- Frame of a small two-jaw gripper: holds the motor and guides both jaws.
- Datum: motor axis on the mounting plate's face; z toward the fingers.
- Plate: 16.9 mm spigot, 1.5 high; M3 screws at (±8, ±8).
- Motor: 16 mm diameter, from z = 2 to 42; front boss 6 mm, M2 threads at y = ±6. Its lead, with plug fitted, leaves toward +y at z = 16.
- Pinion: 11 mm outside, beyond the motor.
- Jaws: bars 5.5 mm wide and 7.9 high at x = 4.5 to 10 and −4.5 to −10, undersides at z = 46, sliding 5 mm either way along y. Under each, a 2 mm pin stands out 2 mm at ±(7.3, 13) and must end the travel.
- A cover plate closes the guides, with M2.5 screws at (0, ±11.5).
- Each finger pushes back with up to 25 N, 71 mm beyond the middle of its bar.
- Room: an oval of 51 × 60 mm.
- 100 a year.

Guides, motor seat and pinion must line up, so one piece is milled from 6061 bar, 24 × 44 × 54 mm. Hard anodising gives the guides a skin that steel jaws won't wear quickly.

A 17 mm bore takes the motor and the plate's spigot. It ends at a 4 mm floor with a 6 mm hole for the boss. Beyond the floor, two grooves 5.6 mm wide and 8 deep run right through, which gives the bars 0.05 mm of play a side. The 44 mm length matters: a finger's 25 N at 71 mm cocks its bar, and a longer guide lowers the edge forces and friction.

The pinion's recess is 18 mm wide so that the motor's countersunk screws, 6 mm from the axis, can be put in through it before the pinion. Slots 12 mm long in the groove floors stop the 2 mm pins after 5 mm each way.

The lead's slot is 6 mm wide and open to the rear face, since the plug is already on. Two 9 mm bores take out weight.

The model, in CadQuery:

```python
"""Gripper body. Its rear face, z = 0 in the brief, lies at z = 16 here."""

import math
import cadquery as cq

COVER_TAP = 6.6
TOOL_PLATE = 16
LEAD_SLOT = 6
BODY_TAP = 7
BODY, BODY_END, BODY_SCREWS, MOTOR_Z, MOTOR_D, MOTOR_SCREWS = (24, 44), 70, 16, (18, 58), 16, 12
MODULE = 0.5
TEETH = 20
RACK_Z = 62
RACK_BACK = 10
STROKE = 5
SLIDE_PLAY = 0.05
JAW_PIN = (7.3, 13)
GUIDE_SCREWS = 23
CLEARANCE = {2: 2.4, 2.5: 2.9, 3: 3.4, 4: 4.5, 5: 5.5, 6: 6.6}
PITCH = {2: 0.4, 2.5: 0.45, 3: 0.5, 4: 0.7, 5: 0.8, 6: 1, 8: 1}  # M8 is the fine thread


def corners(length, width, x=0, y=0):
    return [(x + i * length / 2, y + k * width / 2) for i in (-1, 1) for k in (-1, 1)]


def level(z):
    return cq.Workplane("XY", origin=(0, 0, z))


def tapped(thread, points, mouth, depth):
    """Blind threads from z = mouth, depth deep (negative: downward), with the tap drill running on two pitches."""
    drill = depth + math.copysign(2 * PITCH[thread], depth)
    return (
        level(mouth)
        .pushPoints(points).circle(thread / 2).extrude(depth)
        .pushPoints(points).circle((thread - PITCH[thread]) / 2).extrude(drill)
    )


RACK_FRONT = MODULE * (TEETH / 2 - 1)  # the tips of a rack's teeth
BODY_BORES, BODY_BORE, PINION_ROOM, MOTOR_LEAD_Z = [(0, -15.5), (0, 15.5)], (9, 36), 18, MOTOR_Z[0] + 14
STOP_SLOT = (2 * STROKE - 0.4, 2.4)

body = level(TOOL_PLATE).rect(*BODY).extrude(BODY_END - TOOL_PLATE).edges("|Z").fillet(1)

# motor room, bores and screws from the rear
body = (
    body
    .cut(level(TOOL_PLATE).circle((MOTOR_D + 1) / 2).extrude(MOTOR_Z[1] - TOOL_PLATE))
    .cut(level(TOOL_PLATE).pushPoints(BODY_BORES).circle(BODY_BORE[0] / 2).extrude(BODY_BORE[1]))
    .cut(tapped(3, corners(BODY_SCREWS, BODY_SCREWS), TOOL_PLATE, BODY_TAP))
)

# shaft hole, pinion room and the slot for the motor lead
lead_slot = (
    cq.Workplane("XZ", origin=(0, 0, TOOL_PLATE))
    .slot2D(2 * (MOTOR_LEAD_Z - TOOL_PLATE) + LEAD_SLOT, LEAD_SLOT, 90)
    .extrude(-BODY[1])
)
body = (
    body
    .cut(level(MOTOR_Z[1]).circle(3).extrude(RACK_Z - MOTOR_Z[1]))
    .cut(level(RACK_Z).circle(PINION_ROOM / 2).extrude(BODY_END - RACK_Z))
    .cut(lead_slot)
)

# rack grooves and the stop slots in their floors
rack_x = (RACK_FRONT + RACK_BACK) / 2
grooves = (
    level(RACK_Z)
    .pushPoints([(rack_x, 0), (-rack_x, 0)])
    .rect(RACK_BACK - RACK_FRONT + 2 * SLIDE_PLAY, 2 * BODY[1])
    .extrude(BODY_END - RACK_Z)
)
stop_slots = (
    level(RACK_Z)
    .pushPoints([JAW_PIN, (-JAW_PIN[0], -JAW_PIN[1])])
    .slot2D(sum(STOP_SLOT), STOP_SLOT[1], 90)
    .extrude(-STOP_SLOT[1])
)
body = body.cut(grooves).cut(stop_slots)

# motor screws, whose ISO 10642 heads sit flush, and guide screws
body = (
    body
    .copyWorkplane(level(RACK_Z))
    .pushPoints([(0, MOTOR_SCREWS / 2), (0, -MOTOR_SCREWS / 2)])
    .cskHole(CLEARANCE[2], 2 * 1.12 * 2, 90)
    .cut(tapped(2.5, [(0, GUIDE_SCREWS / 2), (0, -GUIDE_SCREWS / 2)], BODY_END, -COVER_TAP))
)

result = body
```
